One part does two jobs on the left of a robot's wrist: it is the pivot on which the wrist bends, and it holds the pinion that turns the tool. Distances are in mm along the bend axis, from the wrist's middle.

The wrist offers a 32 bore, a face at 40.5 and four M3 on a 40 circle; a shim of about 0.2 lies on that face. The pivot bearing, 50 × 62 × 6, stands in the forearm from 45.5 to 51.5, and its inner ring must be pushed toward the middle to preload it. A 50 × 58 × 4 lip seal beside it, from 41.5, runs on your part. The pinion has two 7 × 22 × 7 bearings, at 32 to 39 and 44 to 51, with a 10 × 18 × 4 seal between them. A pulley, 57 across, turns from 53 outward.

Tooth force, square to the flank, peaks at 0.68 kN, centred at 27; the pivot carries about 0.4 kN. 1,500 per year.

The pinion must lie exactly on the bend axis, so its bearing seats and the pivot's seat are turned on one piece. It is 7075-T6, light at the end of the arm, and hard anodised because a seal runs on it.

A 31.96 mm pilot centres it in the wrist. The pivot's seat is 49.99 mm, with a 25° lead-in for the seal's lip. At the outer end a collar, 54 across and 1 thick, pushes on the bearing's inner ring; the screws and the picked shim set the preload.

Both pinion bearings sit in 21.99 mm seats, 12 mm apart at their middles. The teeth overhang by 8.5 mm, so the inner bearing takes 0.68 × 20.5 / 12 = 1.16 kN at the peak. The 18 mm bore between the seats holds the seal and leaves a shoulder for each bearing.

The carrier ends at 52.5, 0.5 mm from the pulley, which also covers the four screws. Their heads are therefore sunk 4 mm.

The part in CadQuery (millimetres):

```python
"""Pinion carrier."""

import math
import cadquery as cq

CLEAR = {3: 3.4, 4: 4.5, 5: 5.5, 6: 6.6, 10: 11}
FIT = 0.04
TIGHT = 0.02
SLIDE = 0.01
LEAD_IN, LEAD_ANGLE = 2.5, 25  # the cone over which a seal's lip rides onto its track

J5_BEARING = (50, 62, 6)
J5_BEARING_Y = 45.5
WRIST_HALF = 40.5
CARRIER_SHIM = 0.2
PINION_D = 7
PINION_COLLAR = (8.8, 32)  # it holds the teeth off the bearing's outer ring
PINION_BEARING, PINION_BEARINGS, PINION_SEAL = (PINION_D, 22, 7), (PINION_COLLAR[1], 44), (10, 18, 4)
CARRIER_PILOT, CARRIER_PCD, CARRIER_COLLAR, CARRIER_SUNK = 32, 40, (54, 1), 4
EDGE = 0.4  # broken edges

J5_BEARING_END = J5_BEARING_Y + J5_BEARING[2]
PINION_SEAT = PINION_BEARING[1] - TIGHT / 2  # N7 for a 627 bearing
CARRIER_FACE, CARRIER_END, PINION_WEB = WRIST_HALF + CARRIER_SHIM, J5_BEARING_END + CARRIER_COLLAR[1], PINION_BEARINGS[0] + PINION_BEARING[2]

pilot_r = (CARRIER_PILOT - FIT) / 2
track_r = (J5_BEARING[0] - SLIDE) / 2
collar_r = CARRIER_COLLAR[0] / 2
seat_r = PINION_SEAT / 2
seal_r = PINION_SEAL[1] / 2

# The half section of the turned piece as (radius, z) points
outside = [
    (pilot_r - EDGE, PINION_BEARINGS[0]),
    (pilot_r, PINION_BEARINGS[0] + EDGE),
    (pilot_r, CARRIER_FACE),
    (track_r - LEAD_IN * math.tan(math.radians(LEAD_ANGLE)), CARRIER_FACE),
    (track_r, CARRIER_FACE + LEAD_IN),
    (track_r, J5_BEARING_END),
    (collar_r - EDGE, J5_BEARING_END),
    (collar_r, J5_BEARING_END + EDGE),
    (collar_r, CARRIER_END - EDGE),
    (collar_r - EDGE, CARRIER_END),
]
bore = [
    (seat_r + EDGE, PINION_BEARINGS[0]),
    (seat_r, PINION_BEARINGS[0] + EDGE),
    (seat_r, PINION_WEB),
    (seal_r + EDGE, PINION_WEB),
    (seal_r, PINION_WEB + EDGE),
    (seal_r, PINION_BEARINGS[1] - EDGE),
    (seal_r + EDGE, PINION_BEARINGS[1]),
    (seat_r, PINION_BEARINGS[1]),
    (seat_r, CARRIER_END - EDGE),
    (seat_r + EDGE, CARRIER_END),
]

result = (
    cq.Workplane("XZ")
    .polyline(outside + bore[::-1])
    .close()
    .revolve(360, (0, 0), (0, 1))
    .faces(">Z")
    .workplane(origin=(0, 0, CARRIER_END))
    .polarArray(CARRIER_PCD / 2, 45, 360, 4)
    .cboreHole(CLEAR[3], 6, CARRIER_SUNK)
)
```
